- Carries a robot arm's link at its shoulder, and again at its elbow, and passes the gear's torque to it.
- Datum: axis and the joint's mid-plane; plus is toward the link.
- Bearings: bore 17 mm, outer faces at ±15.1 mm, inner rings up to 19.9 mm across. They and the gear must be held endways.
- Gear hub between them: bore 17 mm, 20.2 mm long. How it is driven is open.
- Link: flat face at +24 mm with a 24 mm hole and four M4 screws on a 34 mm circle.
- A 5 mm stop pin at 18.5 mm radius reaches from +9.9 to +27.9 mm.
- A cover round the link's end has a 48 mm hole. Room on the far side ends at -23 mm.
- Wires with plugs of 5.4 x 6 mm are threaded through the middle, in a liner with a 0.5 mm wall.
- Peak torque 27 N m. 50 a year.

The plugs set the bore: 8.1 mm corner to corner plus the liner makes 9.1, so it is 9.5 mm. In a 17 mm shaft that leaves a wall of 3.75 mm.

Keys must not eat that wall. A 5 mm key, seated 3 mm deep, would leave 0.75 mm. A 4 mm key at 2.5 mm leaves 1.25 mm, so there are two such seats, opposite each other. Each key carries 27/0.0085/2 = 1,590 N. Counting only the 12/9.5 mm ring inside the seats, the shear is 27,000/206 = 131 MPa, which calls for 7075-T6.

The shaft is turned, with both bearing seats in one holding. A 19.5 mm collar meets one inner ring, and a circlip groove beyond the other holds the stack.

The flange is 46 mm across, to turn inside the cover, and 8 mm thick, for the M4 threads and the pressed stop pin. A 23.9 mm spigot centres the link.

The model, in build123d:

```python
"""Joint shaft."""

import math
from build123d import *

F6803_FLANGE = (28, 1.1)
CHEEK_OUT = 14
SHAFT_D, SHAFT_BORE, SHAFT_END, SHAFT_SEAT = 17, 9.5, -18, CHEEK_OUT + F6803_FLANGE[1]  # runs in two F6803 bearings
CLIP_SHIM = 0.5                       # keeps a circlip's lugs off the bearing's outer ring
FLANGE_D, FLANGE_Z, FLANGE_PCD, FLANGE_PILOT, LINK_Z = 46, 16, 34, 24, 24
KEY = 4
KEY_L = 18
KEY_DEPTH = 2.5
STOP_PIN_D = 5
STOP_PIN_AT = 18.5
EDGE = 0.4                            # lead-in chamfer
PIN_PRESS = 0.03                      # the hole that holds a dowel pin is reamed this much under
MIDDLE = [(0, 0)]
ON_END = (Align.CENTER, Align.CENTER, Align.MIN)
ALONG_X = Plane.YZ                    # sketch x, y = piece y, z
CUT = Mode.SUBTRACT


def polar(radius, angle, centre=(0, 0)):
    return centre[0] + radius * math.cos(math.radians(angle)), centre[1] + radius * math.sin(math.radians(angle))


def ring(across, count, start=0, centre=(0, 0)):
    return [polar(across / 2, start + 360 * k / count, centre) for k in range(count)]


def rod(d, z0, z1, at=MIDDLE, on=Plane.XY, mode=Mode.ADD):
    with Locations(*[on.location * Pos(x, y, min(z0, z1)) for x, y in at]):
        Cylinder(d / 2, abs(z1 - z0), align=ON_END, mode=mode)


def hole(d, z0, z1, at=MIDDLE, on=Plane.XY):
    rod(d, z0, z1, at, on, CUT)


def cone(d0, d1, z0, z1, at=MIDDLE, on=Plane.XY):
    """A conical cut, d0 across at z0 and d1 at z1."""
    with Locations(*[on.location * Pos(x, y, z0) * Rot(180 * (z1 < z0), 0, 0) for x, y in at]):
        Cone(d0 / 2, d1 / 2, abs(z1 - z0), align=ON_END, mode=CUT)


def lead_in(d, face, into, at=MIDDLE, on=Plane.XY):
    """The chamfer at a bore's mouth; into is a height inside the piece."""
    cone(d + 2 * EDGE, d - EDGE, face, face + math.copysign(1.5 * EDGE, into - face), at, on)


def slab(sketch, z0, z1, on=Plane.XY, mode=Mode.ADD):
    extrude(on.offset(z0).location * sketch, amount=z1 - z0, dir=on.z_dir, mode=mode)


def polygon(points, radius=0):
    with BuildSketch() as s:
        with BuildLine():
            Polyline(*points, close=True)
        make_face()
        if radius:
            fillet(s.vertices(), radius)
    return s.sketch


def contour(profile):
    """A turned profile, rows of (diameter, z) or (diameter, z, chamfer), as points (radius, z)."""
    corners, points = [Vector(row[0] / 2, row[1]) for row in profile], []
    for k, row in enumerate(profile):
        near = (corners[k - 1], corners[(k + 1) % len(corners)])
        points += [corners[k] + (p - corners[k]).normalized() * row[2] for p in near] if len(row) > 2 else [corners[k]]
    return [(p.X, p.Y) for p in points]


def turned(profile, on=Plane.XY, mode=Mode.ADD):
    revolve(on.location * Plane.XZ.location * polygon(contour(profile)), Axis(on.origin, on.z_dir), mode=mode)


def bush(outer, inner, z0, z1, edge=0.3):
    return [(inner, z0, edge), (outer, z0, edge), (outer, z1, edge), (inner, z1, edge)]


CLIP_SEAT = -SHAFT_SEAT - CLIP_SHIM
CLIP_GROOVE = (16.2, CLIP_SEAT - 1.1, CLIP_SEAT)  # DIN 471, 17 mm
SHAFT_PROFILE = [(SHAFT_BORE, SHAFT_END, 1), (SHAFT_D, SHAFT_END, 0.3), (SHAFT_D, SHAFT_SEAT), (19.5, SHAFT_SEAT), (19.5, FLANGE_Z), (FLANGE_D, FLANGE_Z, EDGE),
                 (FLANGE_D, LINK_Z, EDGE), (FLANGE_PILOT - 0.1, LINK_Z), (FLANGE_PILOT - 0.1, LINK_Z + 1.5, EDGE), (SHAFT_BORE, LINK_Z + 1.5, 1)]
FLANGE_SCREWS = ring(FLANGE_PCD, 4, 45)


def key_outline():
    with BuildSketch() as s:
        SlotOverall(KEY_L, KEY, rotation=90)
    return s.sketch


with BuildPart() as shaft:
    turned(SHAFT_PROFILE)
    turned([(d, z) for d, z, _ in bush(SHAFT_D + 1, *CLIP_GROOVE)], mode=CUT)
    slab(key_outline(), SHAFT_D / 2 - KEY_DEPTH, SHAFT_D, ALONG_X, CUT)
    slab(key_outline(), -SHAFT_D, KEY_DEPTH - SHAFT_D / 2, ALONG_X, CUT)
    hole(4, FLANGE_Z, LINK_Z, FLANGE_SCREWS)
    hole(STOP_PIN_D - PIN_PRESS, FLANGE_Z, LINK_Z, [(STOP_PIN_AT, 0)])
    lead_in(STOP_PIN_D - PIN_PRESS, LINK_Z, 0, [(STOP_PIN_AT, 0)])

result = shaft.part
```
